A small platform tilts ±15° between two posts. This piece holds its right-hand bearing behind the right post.

Datum: the tilt axis, with x along it from the machine's middle, y to the rear and z up. The post's rear face is at y −7, from x 58.5 to 67.5, with M3 threads at x 63, z ±13.5. The bearing is a flanged plastic bush: 6.08 mm outside, 3.5 mm long, with its flange (8 × 1 mm) toward the middle and seated at x 64. A 3.9 mm pin runs in it. The pin's link ends at x 62.2, except behind y 7.5, where it runs on and swings past you.

The posts are printed, so the pin may arrive a few tenths of a millimetre too high or too low, and it must not bind. Allow 3 N across the axis. We need 100 a year.

Binding is the risk here, not strength. The screw holes are 3.6 mm, so the bracket can shift 0.3 mm up or down on its M3 screws. It is slid onto the pin first and tightened where the pin puts it.

The web is 3.5 mm thick, the length of the bush, and leaves a 2.4 mm wall round the 6 mm seat. Two feet, 3 mm thick and 8 mm high, lie on the post from z 9.5 outward.

It is printed solid in PETG on its outer face, so the layers run round the seat and the press fit does not pull them apart. PETG also gives a little where PLA might crack under lasting press stress. The seat is reamed after printing, because a printed bore is not true enough for a 0.08 mm press.

CAD program (CadQuery, mm):

```python
"""Post bracket. Carries the right tilt bearing behind its post, and is screwed fast where the pin puts it; its origin is on the tilt axis"""

from math import cos, radians, sin
import cadquery as cq

M3_CLEAR = 3.4
LEAD_IN = 0.4
LAYER = 0.2
POST_X = 63
POST_W = 9
POST_REAR = 16
POST_IN, POST_OUT = POST_X - POST_W / 2, POST_X + POST_W / 2
BUSH_SEAT = 6
BUSH_L = 3.5
TILT_Y = 23
LUG_R = 5.4
BRACKET_T = 3
BRACKET_SCREW_Z = 13.5
BRACKET_FOOT = 8
LUG_FACE = POST_OUT - BUSH_L


def polar(r, angle):
    return r * cos(radians(angle)), r * sin(radians(angle))


back, near = POST_REAR - TILT_Y, BRACKET_SCREW_Z - BRACKET_FOOT / 2
screws = [(0, s * BRACKET_SCREW_Z) for s in (1, -1)]

lug = (
    cq.Workplane("YZ", origin=(LUG_FACE, 0, 0))
    .moveTo(back, -near)
    .lineTo(back + BRACKET_T, -near)
    .lineTo(*polar(LUG_R, -55))
    .threePointArc((LUG_R, 0), polar(LUG_R, 55))
    .lineTo(back + BRACKET_T, near)
    .lineTo(back, near)
    .close()
    .extrude(BUSH_L)
)
feet = (
    cq.Workplane("XZ", origin=((POST_IN + 0.5 + POST_OUT) / 2, back, 0))
    .pushPoints(screws)
    .rect(POST_OUT - POST_IN - 0.5, BRACKET_FOOT)
    .extrude(-BRACKET_T)
)
bracket = (
    lug.union(feet)
    .copyWorkplane(cq.Workplane("XZ", origin=(POST_X, back, 0)))
    .pushPoints(screws)
    .hole(M3_CLEAR + LAYER, BRACKET_T)
    .copyWorkplane(cq.Workplane("ZY", origin=(LUG_FACE, 0, 0)))
    .cskHole(BUSH_SEAT, BUSH_SEAT + 2 * LEAD_IN, 90)
)

result = bracket
```
